Cameras in a flight hall follow a quadcopter by its reflective balls, and this is the body of a ball that sits partway along a straight 4 mm carbon tube. Reflective tape 0.2 mm thick will cover it, and the finished ball must be at least 25 mm across and look round from every side. It must stay centred on the tube and not slide in landings of about 22 g. Mass matters, because the tube is held only near its ends. Forty are needed a year.

Only the surface is seen, so the body can be foam, which adds very little to the middle of the tube. Turning gives a true sphere about the tube's axis and needs no mould for 40 a year.

The body is 30.6 mm across, so the taped ball measures 31 mm, comfortably above the cameras' minimum. A 4.1 mm hole runs right through, which leaves 0.05 mm all round for glue and keeps the ball central.

A plain sphere would end in a sharp edge round the tube, where tape has little to hold. A short cone therefore leaves the ball on each side and narrows to 5.6 mm. The tape can run down it, and the glued length grows to 37 mm. The foam is 0.75 mm thick at the tips of the cones, so they need care until the tube is glued in.

CAD program (build123d, mm):

```python
"""Rod marker."""

from math import cos, radians, sin
from build123d import *

ROD_D = 4
REFLECTOR_T = 0.2
MARKER_D = 31
MARKER_L = 37
MARKER_NECK_D = 6
NECK_ROOT_ANGLE = 20
GLUE_GAP = 0.1


def neck_root(ball_d):
    """Radius and height at which a marker's neck leaves its ball."""
    return ball_d / 2 * sin(radians(NECK_ROOT_ANGLE)), ball_d / 2 * cos(radians(NECK_ROOT_ANGLE))


def rod_ball(inset):
    """Half a section of the ball with two necks, so far under the tape's face."""
    d, neck, end = MARKER_D - 2 * inset, MARKER_NECK_D / 2 - inset, MARKER_L / 2
    r, z = neck_root(d)
    with BuildSketch(Plane.XZ) as section:
        with BuildLine():
            ThreePointArc((r, -z), (d / 2, 0), (r, z))
            Polyline((r, z), (neck, end), (0, end), (0, -end), (neck, -end), (r, -z))
        make_face()
    return section.sketch


with BuildPart() as marker:
    revolve(rod_ball(REFLECTOR_T), Axis.Z)
    Hole((ROD_D + GLUE_GAP) / 2)

result = marker.part
```
